Base of a motorised linear slide, used three times in a welding machine, as its X, Y and Z slides: 300 a year.

Datum: middle of the underside, x along the travel, in mm.
- Two rails, 460 long and 15 wide, centred at y ±46, seats at z 14, M4 screws every 60.
- Ball-screw supports, 54 wide, on the same level; M5 at x -180.3, -170.3 and 224.5, y ±21.
- End plates against x ±235.5, M5 at y ±43, z 7 and y ±70, z 13. The plate at -x carries the motor and must line up with the screw.
- Below: M6 screws at x ±80 and ±150, y ±20, driven from above; 6 mm dowels at x ±72.
- The carriage is 178 wide and passes above z 49 outside y ±66. Inside, it reaches down to z 39, its rail blocks (y ±29 to ±63) to z 18.3 and its ball nut (within y ±26) to z 16. Its flag for the switches (y 65 to 72) reaches down to z 32.9.
- Limit and home switches, three to a slide, sit at y 69, z 24, each on an M3 screw: at x -146.5, 150.5 and 207.5 on X and Z, and at x -146.5, 50.5 and 107.5 on Y. Their leads need protection.
- As the X slide it is supported only within x ±90, and carries 84 N m there.

With 300 a year of one long, constant section, an extrusion pays for its die and gives walls, ledges and grooves at no machining cost. I choose 6063-T6, 160 mm wide, sawn to 471 mm and black anodised.

The side walls, 7 mm thick and 47 high, give the stiffness and stay 2 mm under the carriage. The section has about 300,000 mm⁴, so 84 N m x 35 mm / 300,000 gives 10 MPa.

An extrusion isn't straight enough for rails. The floor therefore carries 1 mm of stock, and the rail seats, their shoulders and the central lane for the supports are milled in one set-up. Rails and screw then run parallel, and must stay so when the base is screwed down: an underside left as extruded can be a few tenths of a millimetre out of flat, and the M6 screws would bend the seats with it. The section therefore has 1 mm of stock below too, which is milled off flat to z 0 before the seats are cut. Two dowels in the -x end locate the motor plate.

The floor is 14 mm thick, enough for blind M4 and M5 threads and for sunk M6 heads. Ledges carry the switches, and an undercut groove beside the rail takes their leads under a snap-in strip.

CAD program (FreeCAD, mm):

```python
"""Stage base."""

import FreeCAD as App
import Part
from FreeCAD import Vector

RIGHT = (1, 0, 0)
LEFT = (-1, 0, 0)
UP = (0, 0, 1)
BOTH = (-1, 1)
PITCH = {3: 0.5, 4: 0.7, 5: 0.8, 6: 1, 8: 1.25, 10: 1.5}  # ISO coarse threads
CLEAR = {3: 3.4, 4: 4.5, 5: 5.5, 6: 6.6, 8: 9, 10: 11}  # ISO 273 medium
COUNTERBORE = {4: 8, 5: 9.5, 6: 11, 8: 14}
THREAD_DEPTH = dict(support=9.5, rail=8, sensor=7, end=11)  # blind holes
LEAD_IN = 0.4  # chamfer at the mouth of seats
SKIN = 1.5
STAGE_L = 495
STAGE_W = 160
END_T = 12
BASE_END = STAGE_L / 2 - END_T
FLOOR_Z, SHOULDER_Z, SEAT_STOCK = 14, 17, 1
UNDER_STOCK = 1  # below z 0 on the extrusion
SHOULDER_Y = (27, 38.5)
LEAD_WAY_Y = 59
LEAD_WAY_W = 10
LEAD_WAY_MOUTH = 8
LEAD_WAY_Z = (8.5, 12.5)
LEDGE_Y, LEDGE_Z = 65, 24
WALL_Y, WALL_Z = 73, 47
RAIL_W = 15
RAIL_PITCH = 60
RAIL_AT = SHOULDER_Y[1] + RAIL_W / 2
RAIL_X = [(k - 3.5) * RAIL_PITCH for k in range(8)]
RAIL_SCREWS = [(x, s * RAIL_AT, FLOOR_Z) for s in BOTH for x in RAIL_X]
BASE_SINK = 8
BASE_SCREWS = [(x, s * 20, FLOOR_Z) for x in (-80, 80, -150, 150) for s in BOTH]  # X takes the first four
BASE_DOWELS = [(s * 72, 0, 0) for s in BOTH]
DOWEL_D = 6
DOWEL_IN = 10
DOWEL_PRESS, DOWEL_SLIP, DOWEL_SLOT = 5.98, 6.02, 7  # each pair of dowels is tight in one piece, and slips into a hole and a slot of the other
END_SCREWS = [(s * y, z) for s in BOTH for y, z in ((43, 7), (70, 13))]
MOTOR_DOWELS = [(s * 33, 7) for s in BOTH]
THREAD_L = 390
SEAT_X = -169.5
SUPPORT_EAR = 46
SUPPORT_SCREW_Y = 21
FIXED_DEEP = 15.8
BEARING_B = 8
FIXED_X = SEAT_X - FIXED_DEEP
FIXED_SCREWS = [(x, s * SUPPORT_SCREW_Y, SUPPORT_EAR) for x in (5, 15) for s in BOTH]
FLOATING_L = 16
FLOATING_X = SEAT_X + THREAD_L + BEARING_B / 2 - FLOATING_L / 2
FLOATING_SCREWS = [(FLOATING_L / 2, s * SUPPORT_SCREW_Y, SUPPORT_EAR) for s in BOTH]
CARRIAGE_L = 130
HALF_STROKE, Y_END, OVERRUN = 150, 50, 2  # the limit sensors trip OVERRUN past the ends of the stroke, before the buffers
HOME_SHORT = 5  # each axis homes toward its far end, Z upward: home is where the flag leaves the sensor, this far short of it
FLAG_L = 50
FLAG_X = (CARRIAGE_L / 2 + SKIN - FLAG_L, CARRIAGE_L / 2 + SKIN)
SENSOR_Y = 69
SENSOR_EYE = 11
TRIPS = [(-HALF_STROKE - OVERRUN, FLAG_X[0]), *[trip for end in (Y_END, HALF_STROKE) for trip in ((end - HOME_SHORT, FLAG_X[0]), (end + OVERRUN, FLAG_X[1]))]]  # carriage, and the flag's edge
SENSOR_HOLES = [(u + edge - SENSOR_EYE, SENSOR_Y, LEDGE_Z) for u, edge in TRIPS]
LEAD_NOTCHES, NOTCH_L, NOTCH_Y, NOTCH_R = [x - 21 for x, _, _ in SENSOR_HOLES], 24, 72, 4  # each sensor's lead goes down here, into the groove


def shifted(points, way, by):
    return [tuple(p + by * w for p, w in zip(point, way)) for point in points]


def block(x, y, z):
    """A box between two values on each axis."""
    return Part.makeBox(x[1] - x[0], y[1] - y[0], z[1] - z[0], Vector(x[0], y[0], z[0]))


def about(middle, size):
    return middle - size / 2, middle + size / 2


def holes(points, way, d, depth):
    """Holes into a face that looks along way."""
    return [Part.makeCylinder(d / 2, depth, Vector(*p), Vector(*way) * -1) for p in points]


def seats(points, way, d, depth):
    """Reamed or bored holes with a lead-in."""
    return holes(points, way, d, depth) + lead_in(points, way, d)


def lead_in(points, way, d):
    return [Part.makeCone(d / 2 + LEAD_IN, d / 2 - LEAD_IN, 2 * LEAD_IN, Vector(*p), Vector(*way) * -1) for p in points]


def dowel_holes(points, way, drilled=DOWEL_IN + 0.5):
    """The dowel is tight, and stops where the reamer did."""
    return seats(points, way, DOWEL_PRESS, DOWEL_IN) + holes(points, way, DOWEL_D - 0.2, drilled)


def dowel_slot(point, depth):
    """A slot along X, down from point."""
    r = DOWEL_SLIP / 2
    u = DOWEL_SLOT / 2 - r
    a, b, c, d = Vector(-u, -r, 0), Vector(u, -r, 0), Vector(u, r, 0), Vector(-u, r, 0)
    outline = Part.Wire([
        Part.LineSegment(a, b).toShape(),
        Part.Arc(b, Vector(u + r, 0, 0), c).toShape(),
        Part.LineSegment(c, d).toShape(),
        Part.Arc(d, Vector(-u - r, 0, 0), a).toShape(),
    ])
    return Part.Face(outline).extrude(Vector(0, 0, -depth)).translated(Vector(*point))


def dowel_seats(points, depth):
    """A hole, and a slot in line with it, which a pair of dowels slips into."""
    hole, slot = points
    return seats([hole], UP, DOWEL_SLIP, depth) + [dowel_slot(slot, depth)]


def core(m):
    return round(m - PITCH[m], 2)


def blind_threads(points, way, m, depth):
    """The tap drill goes three pitches deeper than the thread."""
    return holes(points, way, m, depth) + holes(points, way, core(m), depth + 3 * PITCH[m])


def counterbores(points, way, m, sink, through):
    return holes(points, way, CLEAR[m], through) + holes(points, way, COUNTERBORE[m], sink)


def lead_notch(x):
    """A notch from the groove into the ledge, with round corners at its far side."""
    notch = block(about(x, NOTCH_L), (LEAD_WAY_Y, NOTCH_Y), (LEAD_WAY_Z[0], LEDGE_Z))
    corners = [e for e in notch.Edges if e.BoundBox.ZLength > 1 and e.CenterOfMass.y > NOTCH_Y - 0.1]
    return notch.makeFillet(NOTCH_R, corners)


def mirrored(half):
    """A symmetric outline from its right half."""
    return [*half, *[(-u, v) for u, v in reversed(half)]]


SUPPORT_TAPS = [(start + x, y, FLOOR_Z) for start, screws in ((FIXED_X, FIXED_SCREWS), (FLOATING_X, FLOATING_SCREWS)) for x, y, _ in screws]
BASE_END_TAPS = {way: [(way[0] * BASE_END, y, z) for y, z in END_SCREWS] for way in (LEFT, RIGHT)}
BASE_END_DOWELS = [(-BASE_END, y, z) for y, z in MOTOR_DOWELS]
RAW_Z, RIB_Y = FLOOR_Z + SEAT_STOCK, (SHOULDER_Y[0] - SEAT_STOCK, SHOULDER_Y[1] + SEAT_STOCK)
LEAD_WAY_FLANK = [(LEAD_WAY_MOUTH / 2, RAW_Z), (LEAD_WAY_MOUTH / 2, LEAD_WAY_Z[1]), (LEAD_WAY_W / 2, LEAD_WAY_Z[1]), (LEAD_WAY_W / 2, LEAD_WAY_Z[0])]
BASE_SECTION = mirrored([(STAGE_W / 2, -UNDER_STOCK), (STAGE_W / 2, WALL_Z), (WALL_Y, WALL_Z), (WALL_Y, LEDGE_Z), (LEDGE_Y, LEDGE_Z), (LEDGE_Y, RAW_Z),
                         *[(LEAD_WAY_Y + y, z) for y, z in mirrored(LEAD_WAY_FLANK)], (RIB_Y[1], RAW_Z), (RIB_Y[1], SHOULDER_Z), (RIB_Y[0], SHOULDER_Z), (RIB_Y[0], RAW_Z)])
BASE_DOWEL_SEATS = shifted(BASE_DOWELS, UP, FLOOR_Z)
BASE_LANES = [(-SHOULDER_Y[0], SHOULDER_Y[0]), (SHOULDER_Y[1], LEDGE_Y - 1), (1 - LEDGE_Y, -SHOULDER_Y[1])]

outline = Part.makePolygon([Vector(-BASE_END, y, z) for y, z in BASE_SECTION + BASE_SECTION[:1]])
base = Part.Face(outline).extrude(Vector(2 * BASE_END, 0, 0))
base = base.cut(block((-BASE_END, BASE_END), about(0, STAGE_W), (-UNDER_STOCK, 0)))  # the underside is milled flat before the seats
for lane in BASE_LANES:
    base = base.cut(block((-BASE_END, BASE_END), lane, (FLOOR_Z, SHOULDER_Z)))
base = base.removeSplitter()
for x in LEAD_NOTCHES:
    base = base.cut(lead_notch(x))
base = base.cut(blind_threads(RAIL_SCREWS, UP, 4, THREAD_DEPTH["rail"]))
base = base.cut(blind_threads(SUPPORT_TAPS, UP, 5, THREAD_DEPTH["support"]))
base = base.cut(blind_threads(SENSOR_HOLES, UP, 3, THREAD_DEPTH["sensor"]))
base = base.cut(counterbores(BASE_SCREWS, UP, 6, BASE_SINK, FLOOR_Z))
base = base.cut(dowel_seats(BASE_DOWEL_SEATS, FLOOR_Z))
base = base.cut(dowel_holes(BASE_END_DOWELS, LEFT))
for way, points in BASE_END_TAPS.items():
    base = base.cut(blind_threads(points, way, 5, THREAD_DEPTH["end"]))

result = base.removeSplitter()
Part.show(result)
```
